An electric transaxle has to stand between the two upright plates of a welded axle subframe. This part carries it and passes its torque to the plates.

- Datum: on the underside of the transaxle's foot, midway between the plates and on the vehicle's centre line; x along the vehicle, y along the axle.
- The plates' inner faces are at x = ±135.
- The foot is 156 mm along x and runs from y = -62 to 44, with four M10 threads at x = ±65, y = -48 and 30, screwed from below.
- The 18 mm drain plug at x = 0, y = -40 must be reachable from below.
- Loads: 34 kg at 2.5 g, and 900 N·m about the axle, either way, when the parking brake holds.
- Free room: 36 mm below the foot, and y = ±100.
- Stones, mud and water from below.
- Needed: 80 a year.

The 900 N·m settles the section. Spread over the 270 mm between the plates it gives 3.3 kN at each end, and 233 N·m at the bolts, 70 mm in. The weight adds about 30 N·m. A flat 5 mm plate, 170 mm wide and less its bolt holes, would see about 425 MPa there, well past S235's yield.

So I fold both long edges down into a channel 32 mm deep. Its section modulus at the bolts is about 2,700 mm³, and the stress falls below 100 MPa. The flanges stay within the 36 mm of room.

It is laser-cut from 5 mm S235 and folded twice, 270 mm long to fit between the plates, and welded to them. The top stays flat under the foot. Four 11 mm holes take the M10 bolts, with the channel open below for a socket. A 30 mm hole gives room round the drain plug. The folded piece is small enough to tumble, which takes off its sharp edges before powder coating.

The part in CadQuery (millimetres):

```python
"""Cradle. The transaxle stands on it; its top is z = 0."""

import cadquery as cq

CLEAR = {3: 3.4, 4: 4.5, 5: 5.5, 6: 6.6, 8: 9, 10: 11, 12: 12.5, 14: 15}  # clearance holes
ARM_SPREAD = 110
CLEVIS_W = 42
CHANNEL_T = 4
BULKHEAD_X = ARM_SPREAD + CLEVIS_W / 2 + CHANNEL_T
CRADLE_W = 170
CRADLE_T = 5
CRADLE_DROP = 32
CRADLE_BOLTS = [(x, y) for x in (-65, 65) for y in (-48, 30)]


def block(width, height, radius):
    """A block that stands on the cradle's lower edge, its long top edges rounded."""
    return (
        cq.Workplane("XY", origin=(0, 0, -CRADLE_DROP))
        .box(2 * BULKHEAD_X, width, height, centered=(True, True, False))
        .edges("|X and >Z")
        .fillet(radius)
    )


# a folded sheet: the inside radius is one thickness
cradle = block(CRADLE_W, CRADLE_DROP, 2 * CRADLE_T).cut(
    block(CRADLE_W - 2 * CRADLE_T, CRADLE_DROP - CRADLE_T, CRADLE_T)
)
cradle = (
    cradle.faces(">Z")
    .workplane(origin=(0, 0, 0))
    .pushPoints(CRADLE_BOLTS)
    .hole(CLEAR[10])
    .faces(">Z")
    .workplane(origin=(0, 0, 0))
    .pushPoints([(0, -40)])
    .hole(30)  # under the drain plug
)

result = cradle
```
